A dial gauge's pinion and toothed sector turn between two plates; this is the one nearer the housing's floor. With the pinion's axis as the origin, the sector's axis is at (-17.15, 9.90) mm, and both have 2.03 mm pivots. Two pillars at (6.19, -3.58) and (-5.58, 13.65) are riveted on by 2.4 mm tenons, 1 mm long between shoulder and rivet head, with their shoulders 3 mm above the floor. The heads, under the plate, are 3.5 mm across and 0.7 mm high. A 2.4 mm peg rises from the floor at (-4, 5) to line the movement up with the dial. A pressure tube curves round at the same height, 22.1 mm in inner radius about (6, 3.5), open on the left from 90° to 210°. From its end at 210° a straight piece and a tip run on into that opening for 10 mm, up to (-18.9, 0.7). A square block begins at y = 20.5. Loads are a few newtons. 100,000 are made yearly.

Five holes in the right places are the whole job, so the plate is stamped from brass C260 with all of them punched in one stroke. Their spacing, and with it the mesh of the teeth, then depends on the tool and not on the assembler.

The plate is 1 mm thick to suit the tenons, which leaves 2 mm of air under it. Pivot holes are 2.1 mm, giving 0.07 mm of play, and the pivots are oiled, since brass wears on brass. Tenon and peg holes are 2.5 mm.

The outline is a slanted four-sided shape drawn closely round the holes, with at least 1.5 mm of metal outside each. Its left end passes out through the opening of the curved tube, its right corner stays inside the curve, and its top edge stops 3 mm short of the block. All corners are rounded for the punch.

The part in CadQuery (millimetres):

```python
"""Lower plate."""

from math import cos, radians, sin
import cadquery as cq

MODULE = 0.3
PINION_TEETH = 12
SECTOR_TEETH = 120
SECTOR_CUT = 15
PLATE_T = 1
PIVOT_HOLE = 2.1
PILLAR_D = 4
TENON_HOLE = 2.5
ARBOR_ANGLE = 150
SECTOR_STOP = 16
HAIR_WIRE = 0.15
HAIR_SEAT = 2.8
HAIR_RADII = [(HAIR_SEAT + HAIR_WIRE) / 2, *[2 + 0.3 * k for k in range(12)]]
HAIR_HOOK = (PILLAR_D + HAIR_WIRE) / 2


def polar(r, angle):
    return cq.Vector(r * cos(radians(angle)), r * sin(radians(angle)))


ARBOR = polar(MODULE * (PINION_TEETH + SECTOR_TEETH) / 2, ARBOR_ANGLE)
HAIR_END = HAIR_RADII[0] + 2 * (sum(HAIR_RADII[1::2]) - sum(HAIR_RADII[::2]))
STOP_ANGLE = ARBOR_ANGLE + 180 + SECTOR_STOP + SECTOR_CUT * 180 / SECTOR_TEETH
PILLARS = [polar(HAIR_END - HAIR_HOOK, ARBOR_ANGLE), ARBOR + polar(12, STOP_ANGLE) + polar(PILLAR_D / 2, STOP_ANGLE + 90)]
PEG = cq.Vector(-4, 5)

corners = [(-3, 17.5), (-9, 17.5)]
large_holes = [PEG]

plate = (
    cq.Workplane("XY")
    .polyline([(-23.5, 9.6), (18, -14.5), *corners])
    .close()
    .extrude(PLATE_T)
    .edges("|Z").edges(">Y").fillet(2)
    .edges("|Z").edges("<X or >X").fillet(3.5)
)
for d, places in ((PIVOT_HOLE, [cq.Vector(0, 0), ARBOR]), (TENON_HOLE, PILLARS + large_holes)):
    plate = plate.faces(">Z").workplane(origin=(0, 0, 0)).pushPoints(places).hole(d)

result = plate
```
